While a fitter hand-tightens a two-jaw cable clamp on one cable, something must hold the other side open. It must then give way under a wrench. That is this piece, 200,000 a year, used outdoors.

Measure heights down from the upper jaw's joint face, and distances inward from the inner face of that jaw's skirt. The skirt has a dovetail groove, 17.6 mm wide at its inner face and 20 mm wide at 2.3 mm depth, from 2 to 19.7 mm down, open at the bottom.

The lower jaw offers two ledges, 23.8 mm down. Their flat tops lie 2.9 to 3.7 mm inward and 4.8 to 8.8 mm to each side of centre. As the jaw tilts by up to 20°, the contact can move to about 9 mm inward.

Finger-tightening puts up to 80 N on the ledges and must break nothing. A wrench must break the support below about 500 N. No fasteners.

The piece must snap rather than bend, so it is moulded in glass-filled polyamide.

A lug 14 mm wide reaches 9.5 mm inward, long enough to stay on the ledges as the jaw tilts. It tapers from 2 mm at the root to 1 mm at the tip, so it breaks at the root. The root's section modulus is 14 x 2²/6 = 9.3 mm³. At about 140 MPa it fails under 1.3 N m. That is roughly 400 N with the load 3.3 mm out, and 140 N with the load at the tip. Both lie between fingers and wrench, though snap tests must confirm them.

The lug's moment tries to lever the piece out of the skirt, so the stem fills the whole dovetail, 17.7 mm high. A 0.25 mm barb on each edge keeps it from dropping out. Below the skirt the plate is 21 mm wide and ends in two legs, 7.8 mm apart.

CAD program (CadQuery, mm):

```python
"""Spacer.

z = 0 is the upper jaw's joint face and z points up, so depths below it are negative.
y = 0 is the inner face of the skirt and +y points inward.
"""

from math import radians, tan
import cadquery as cq

DRAFT = 0.5
BITE = 0.25  # how far each barb stands out from the stem's edge
LOWER_FACE = 34.5  # lower jaw's joint face above that jaw's lower end; UPPER_FACE is measured from there too, jaws open
LEDGE = 1.2
UPPER_FACE = 59.5
SKIRT_Z = -19.7
SPACER_T, SPACER_W = 2.3, 21
LEG_Z, LEG_R, GAP_W = -29.5, 2.4, 7.8
STEM_W, STEM_Z, DOVETAIL = 20, -2, 1.2  # pressed into a dovetail in the skirt, which takes the lug's moment
LUG_W, LUG_L, LUG_ROOT, LUG_TIP = 14, 9.5, 2, 1  # long enough to stay on the ledges as the jaw rocks
LUG_Z = LOWER_FACE + LEDGE - UPPER_FACE


def lean(height):
    return abs(height) * tan(radians(DRAFT))


def mirrored(half):
    """A whole outline from its right half."""
    return half + [(-u, v) for u, v in reversed(half)]


def dovetail(play=0):
    """The section of the spacer's stem, with its back on y = 0."""
    return mirrored([(STEM_W / 2 + play, -SPACER_T), (STEM_W / 2 + play - DOVETAIL, 0)])


spacer = (
    cq.Workplane("XZ")
    .polyline(mirrored([(GAP_W / 2, LUG_Z), (GAP_W / 2, LEG_Z), (SPACER_W / 2, LEG_Z), (SPACER_W / 2, SKIRT_Z - 1), (STEM_W / 2, SKIRT_Z)]))
    .close()
    .extrude(SPACER_T)
    .edges("|Y")
    .edges("<Z")
    .fillet(LEG_R)
)

# stem, with a barb at each edge
stem = cq.Solid.makeLoft(
    [
        cq.Workplane("XY", origin=(0, 0, z)).polyline(dovetail(play)).close().val()
        for z, play in ((SKIRT_Z, 0), (STEM_Z - 4.5, 0), (STEM_Z - 4, BITE), (STEM_Z, 0))
    ],
    True,
)

# the lug stands on the lower jaw's ledges, and keeps the clamp's other side open until the wrench snaps its root
lug = cq.Solid.makeLoft(
    [
        cq.Workplane("XZ", origin=(0, y, 0))
        .moveTo(0, LUG_Z + lean(y) + thickness / 2)
        .rect(LUG_W - 2 * lean(y), thickness)
        .val()
        for y, thickness in ((0, LUG_ROOT), (LUG_L, LUG_TIP))
    ]
)

result = spacer.union(stem).union(lug)
```
